This panel closes the left strip of a bench robot's base, over the electronics. A technician must be able to take it off while the moving table beside it stays on. 300 a year.

Measure inward from the cheek's outer face, rearward from the fascia's rear edge, and down from the fascia's top, with which the panel is flush.
- Cheek: top 3 mm down; M4 threads in its outer face 13 mm down, at 38.5, 248.5 and 468.5 mm.
- Inner side: a rail bed begins at 136.5 mm. Its ledge is 12 mm wide and 1.5 mm down, with M3 threads 130 mm in, at 78.5 and 428.5 mm.
- Rear panel: outer face at 608 mm, top edge 1.5 mm down.
- A column stands against the cheek's outer face from 488.5 mm rearward.
- The table's carriage passes 3 mm above the panel, within 12.5 mm of the bed. It is 160 mm long and runs between 99.5 and 559.5 mm. The table on it is 38 mm above the panel and reaches 82.5 mm from the bed, 120 mm ahead of the carriage and 160 mm behind it.
- Hands lean on it; solder drips on it.
- 220 V cables run under it, so its screws must bond it to the bed and the cheek, which are earthed.

The ledge lies 1.5 mm below the finished surface, which sets the sheet: 1.5 mm of 5052, laser-cut, light to lift out and soft enough to fold at a 1.5 mm radius. One bend gives a skirt 20 mm deep on the outside, which takes the cheek's screws and leaves 4.5 mm below their holes.

The column stands where the skirt would run. So the skirt ends 3 mm before it, and from there on the panel's edge lies 1.5 mm inside the cheek's face. A relief slot 2 mm wide lets the bend end there without tearing.

Toward the bed there is a gap of 0.75 mm. The holes are 3.8 mm for M3 and 5 mm for M4, so the screws find their threads although bed and cheek are separate pieces. All five screws can be reached from outside, the two on the ledge with the table run to the other end, and nothing hooks under the bed.

The carriage always stands over 11.75 mm of the panel's inner edge, so the panel can't be lifted straight up. With the table at the rear, the outer edge is tilted up by 22 mm and the front edge lifted by 2 mm, while the inner rear corner stays down on the ledge. That takes the skirt over cheek and fascia, and the whole front edge over the fascia's top, and raises the panel by under 2.7 mm beneath the carriage, where there are 3 mm. Then it is drawn out forward; it goes back the same way.

The cut edges are broken before painting. The paint is masked round the five screw holes, so that the screws bond the panel to earth.

The model, in build123d:

```python
"""Left deck, placed as in the machine: the cheek's outer face lies at x = -356, the fascia's rear edge at y = 71.5 and its top at z = 135. Inward is +x, rearward +y."""

from functools import cache
from build123d import *

CLEAR = {2.5: 2.9, 3: 3.4, 4: 4.5, 5: 5.5, 6: 6.6, 8: 9}  # ISO 273 medium
SHEET_T = BEND_R = 1.5
UP = (0, 0, 1)
DOWN = (0, 0, -1)
SIDES = (-1, 1)
HALF_W = 356
SKIN_X = HALF_W + SHEET_T
REAR_Y = 680
DECK_Z = 135
SKIRT = 20
DECK_SCREW_Y = (110, 320, 540)
DECK_SCREW_Z = DECK_Z - 13
PROFILE = (30, 100)
COLUMN_Y = 610
MODULE_X = 162
BED_W = 115
BED_Y = (72, 677)
LEDGE_SCREW_X = 64
LEDGE_SCREW_Y = (150, 500)
DECK_GAP = 0.75


def shifted(spots, by):
    return [tuple(Vector(spot) + Vector(by)) for spot in spots]


LEDGE_HOLES = [(s * LEDGE_SCREW_X, y, 0) for s in SIDES for y in LEDGE_SCREW_Y]
DECK_HOLES = [spot for s in SIDES for spot in shifted(LEDGE_HOLES, (s * MODULE_X, 0, DECK_Z))]
STANDING = (Align.CENTER, Align.CENTER, Align.MIN)


def outline(*corners):
    """A face through corners (x, y), or (x, y, radius) where they are rounded."""
    with BuildSketch() as sketch:
        Polygon(*[corner[:2] for corner in corners], align=None)
        for radius in {corner[2] for corner in corners if len(corner) > 2}:
            spots = [Vector(corner[:2]) for corner in corners if corner[2:] == (radius,)]
            fillet([v for v in sketch.vertices() if any((Vector(v) - spot).length < 1e-6 for spot in spots)], radius)
    return sketch.sketch


def folded(points, t=SHEET_T, r=BEND_R):
    """The corners of a folded sheet's section; the metal lies left of the line through points."""
    points = [Vector(p) for p in points]
    ways = [(b - a).normalized() for a, b in zip(points, points[1:])]
    near, far = [], []
    for point, a, b in zip(points, [ways[0], *ways], [*ways, ways[-1]]):
        other = point + Vector(UP).cross(a + b) * (t / (1 + a.dot(b)))
        turn = a.cross(b).Z
        radii = ([], []) if abs(turn) < 1e-6 else ([r + t], [r]) if turn > 0 else ([r], [r + t])
        near.append((point.X, point.Y, *radii[0]))
        far.append((other.X, other.Y, *radii[1]))
    return near + far[::-1]


def prism(plane, corners, start, end, mode=Mode.ADD):
    """An outline on plane, extruded from start to end along its normal."""
    extrude(plane.offset(start) * outline(*corners), amount=end - start, dir=plane.z_dir, mode=mode)


def bosses(spots, way, d, length, mode=Mode.ADD):
    with Locations(*[Plane(origin=spot, z_dir=way) for spot in spots]):
        Cylinder(d / 2, length, align=STANDING, mode=mode)


def holes(spots, way, d, depth):
    bosses(spots, way, d, depth, Mode.SUBTRACT)


COLUMN_FRONT, DECK_INNER = COLUMN_Y - PROFILE[1] / 2, MODULE_X + BED_W / 2 + DECK_GAP


def side_deck(side):
    """Each deck comes off by itself, with the tables left on."""
    section = folded([(SKIN_X, DECK_Z - SKIRT), (SKIN_X, DECK_Z), (DECK_INNER, DECK_Z)])
    notch = [(SKIN_X, COLUMN_FRONT - 3), (HALF_W - 3, COLUMN_FRONT - 3), (HALF_W - 3, COLUMN_FRONT - 1), (HALF_W - BEND_R, COLUMN_FRONT - 1), (HALF_W - BEND_R, REAR_Y), (SKIN_X, REAR_Y)]
    with BuildPart() as deck:
        prism(Plane.XZ, [(side * x, *rest) for x, *rest in section], -REAR_Y, -BED_Y[0])
        prism(Plane.XY, [(side * x, y) for x, y in notch], DECK_Z - SKIRT, DECK_Z, Mode.SUBTRACT)
        holes([(side * SKIN_X, y, DECK_SCREW_Z) for y in DECK_SCREW_Y], (-side, 0, 0), CLEAR[4] + 0.5, SHEET_T)
        holes([spot for spot in DECK_HOLES if side * spot[0] > MODULE_X], DOWN, CLEAR[3] + 0.4, SHEET_T)
    return deck.part


@cache
def make_left_deck():
    return side_deck(-1)


result = make_left_deck()
```
